- Wall of a charcoal vessel that takes the last oil vapour out of helium. The whole vessel is exchanged every three years.
- Heights from the lower head's rim; the upper head's rim is at 303 mm. The heads are 122.7 mm across outside and enter the shell.
- Two coupling fittings with round tails 19 mm in diameter: the inlet points to the front at 11 mm, the outlet to the rear at 287.5 mm.
- 2.5 L of charcoal between pads of 121 mm and perforated discs of 121.6 mm. This stack fills the height from 29 to 270 mm, and all the gas must pass through it.
- No more than 140 mm across.
- Works at 21 bar, proof-tested at 27.5. The inside must not give off anything that could freeze downstream.
- 1,500 a year.

Gas must enter under the charcoal and leave above it, through a wall that holds 27.5 bar. S235 tube of 127 × 2.5 mm, sawn to 315 mm, gives that wall without a forming tool. It stays bare inside and is painted outside after welding.

The 122 mm bore leaves the discs 0.4 mm of play, so little charcoal can slip past. Both ends are counterbored to 123 mm, 6 mm deep: the heads seat on the shoulder and back their seams.

Each fitting gets a 19.1 mm hole. The lower one sits close to the head, its edge 1.5 mm above the counterbore, and its tail still clears the disc above by 8.5 mm.

At proof pressure the plain wall sees 2.75 × 124.5 / 5 = 68 MPa and the thinned ends 2.75 × 125 / 4 = 86. Yield is 235. At the holes' edges a flat plate would see 2.5 × 68 = 170 MPa, but in so thin and curved a wall the factor is nearer 3.7, which gives about 250: a bare edge would just yield at proof. That is local. The strip between the lower hole and the shell's end, 15.6 mm² in section, sees 2.75 × 17 × 61 / 15.6 = 183 MPa on average if it carries its half of the hole alone, and the welded-in fittings take a share.

The model, in OpenSCAD:

```openscad
// Adsorber shell. Its lower end is on z = 0, 6 mm below the lower head's rim.
// ADSORBER_INLET_Z and SUPPLY_Z are heights above the floor.

$fn = 192;

CASTOR_H = 70;
BASE_T = 3;
DECK = CASTOR_H + BASE_T;
VESSEL_WALL = 2.5;
LARGE_D = 127;
LARGE_HEAD_H = 34;
// each head sits in a counterbore of its shell and backs the seam: depth, shoulder
HEAD_LAP = 6;
HEAD_SEAT = 0.5;
ADSORBER_L = 315;
ADSORBER_INLET_Z = 127;
SUPPLY_Z = 403.5;
PORT_D = 19.1;
eps = 0.01;

// A stepped bore on the z axis; each step is [diameter, from, to].
module bore(steps) {
    for (s = steps)
        translate([0, 0, s[1]])
            cylinder(d = s[0], h = s[2] - s[1]);
}

// The cylinder of a vessel; ports are [height, turn about x, hole].
module tube_shell(d, wall, length, ports) {
    difference() {
        cylinder(d = d, h = length);
        bore([[d - 2 * wall, -eps, length + eps]]);
        for (p = ports)
            translate([0, 0, p[0]])
                rotate([p[1], 0, 0])
                    cylinder(d = p[2], h = d);
    }
}

difference() {
    tube_shell(LARGE_D, VESSEL_WALL, ADSORBER_L, [
        [ADSORBER_INLET_Z - DECK - BASE_T - LARGE_HEAD_H, 90, PORT_D],  // inlet, -y
        [SUPPLY_Z - DECK - BASE_T - LARGE_HEAD_H, -90, PORT_D]          // supply, +y
    ]);
    seat_d = LARGE_D - 2 * (VESSEL_WALL - HEAD_SEAT);
    bore([
        [seat_d, -eps, HEAD_LAP],
        [seat_d, ADSORBER_L - HEAD_LAP, ADSORBER_L + eps]
    ]);
}
```
